Design the closure for the outer end of a rocker's hub on a robot arm. It keeps grease in and dust out, turns with the hub, and must come off only when the bearings are replaced. Measured from the hub's outer face, the bore of 89.98 mm is free for 15 mm down to a tapered roller bearing. Inside it stand a lock nut 75 mm across, which ends 4 mm below the face, and a fixed 55 mm stub, which ends 1 mm below it. The face itself is 124 mm across. There is no outside load; one goes on each of 400 robots a year.

The closure is seldom opened, so it can be a press fit, with no screws or threads in the hub. A plug of 90.07 mm enters the 89.98 mm bore with 0.09 mm of interference. It is 14 mm long and ends 1 mm before the bearing, so pressing it home can't disturb the bearing's setting.

A flange of 116 mm, 7 mm thick, stops it on the hub's face and stays inside the rim. The inside is hollowed to 80 mm, which clears the nut by 2.5 mm all round. The hollow reaches 3 mm above the hub's face, 4 mm beyond the stub's end, under a crown 4 mm thick.

It is a plain round shape, so it is turned from C45 bar. One-millimetre chamfers lead the plug into the bore. The outside is painted and the fit is masked.

The part in CadQuery (millimetres):

```python
"""Rocker cap. z points out of the hub along its axis, and the hub's outer face lies at z = 330."""

import cadquery as cq

PRESS = 0.02
TIGHT = 0.09

ROCKER_D = 90
ROCKER_WIDTH = 23
ROCKER_SEATS = (207, 292)
ROCKER_OUT = 330
ROCKER_NUT_AT = ROCKER_SEATS[1] + ROCKER_WIDTH

start = ROCKER_NUT_AT + 1
lead = 1

flange = (
    cq.Workplane("XY", origin=(0, 0, ROCKER_OUT))
    .circle(116 / 2)
    .extrude(7)
    .edges("%CIRCLE")
    .chamfer(lead)
)

result = (
    cq.Workplane("XY", origin=(0, 0, start))
    .circle((ROCKER_D - PRESS + TIGHT) / 2)
    .extrude(ROCKER_OUT - start)
    .union(flange)
    .faces("<Z")
    .workplane(origin=(0, 0, start))
    .hole(80, ROCKER_OUT + 3 - start)
    .faces("<Z")
    .edges()
    .chamfer(lead)
)
```
